Inside a shallow robot body, four posts hold the cover down and support it near the payload.

Heights are from the top of the body's floor.

- The cover's underside is at 73.16 mm, level with the body's rim.
- From below, an M6 × 16 screw comes through the 3.04 mm floor.
- From above, an M6 × 16 countersunk screw comes through the 2.28 mm cover. Its conical head is 2.65 mm deep, so its tip passes the cover's underside, where it is 6.7 mm across. The cover's hole is 8.4 mm across there.
- Worst load: the whole payload, 157 N, down on one post.
- The cover comes off for every service, and the post must not turn loose with its screw. A spanner should be able to hold it.
- 800 a year.

Hexagon bar answers the spanner requirement without any milling. I use 12.7 mm across flats in 6061-T6, sawn, then faced, drilled and tapped in the lathe. The facing matters most, because the length of 73.16 mm has to bring the post level with the rim.

Both ends are alike, so the post can't be fitted the wrong way up. Each is drilled 20 mm deep and threaded M6 for 17 mm. The cover screw enters 13.7 mm and the floor screw 13 mm, so neither bottoms. With the cover on, no spanner reaches the post, so the floor screw gets threadlocker and the cover screw none. The cover screw then comes loose first.

Each mouth is countersunk to 7.5 mm. The cover screw's head is still 6.7 mm across where it leaves the sheet, and without this recess it would sit on the thread's edge instead of clamping the cover. The cover's 8.4 mm hole is wider than the mouth, so about 84 mm² of end face bears on the cover, and 157 N gives 1.9 MPa.

The part in OpenSCAD (millimetres):

```openscad
// Standoff.

$fn = 96;
eps = 0.01;

TUB_H = 76.2;
TUB_T = 3.04;
STANDOFF_AF = 12.7;
STANDOFF_MOUTH = 7.5;
STANDOFF_THREAD = 17;
STANDOFF_DRILLED = 20;
STANDOFF_H = TUB_H - TUB_T;

// tapped M6, down from z = 0, with a 90 degree countersink
module tapped_hole() {
    translate([0, 0, -STANDOFF_MOUTH / 2])
        cylinder(h = STANDOFF_MOUTH / 2 + eps, r1 = 0, r2 = STANDOFF_MOUTH / 2 + eps);
    translate([0, 0, -STANDOFF_THREAD])
        cylinder(h = STANDOFF_THREAD + eps, r = 3);
    translate([0, 0, -STANDOFF_DRILLED])
        cylinder(h = STANDOFF_DRILLED + eps, r = 2.5);
}

module standoff() {
    difference() {
        cylinder(h = STANDOFF_H, r = STANDOFF_AF / 2 / cos(30), $fn = 6);
        translate([0, 0, STANDOFF_H]) tapped_hole();
        rotate([180, 0, 0]) tapped_hole();
    }
}

standoff();
```
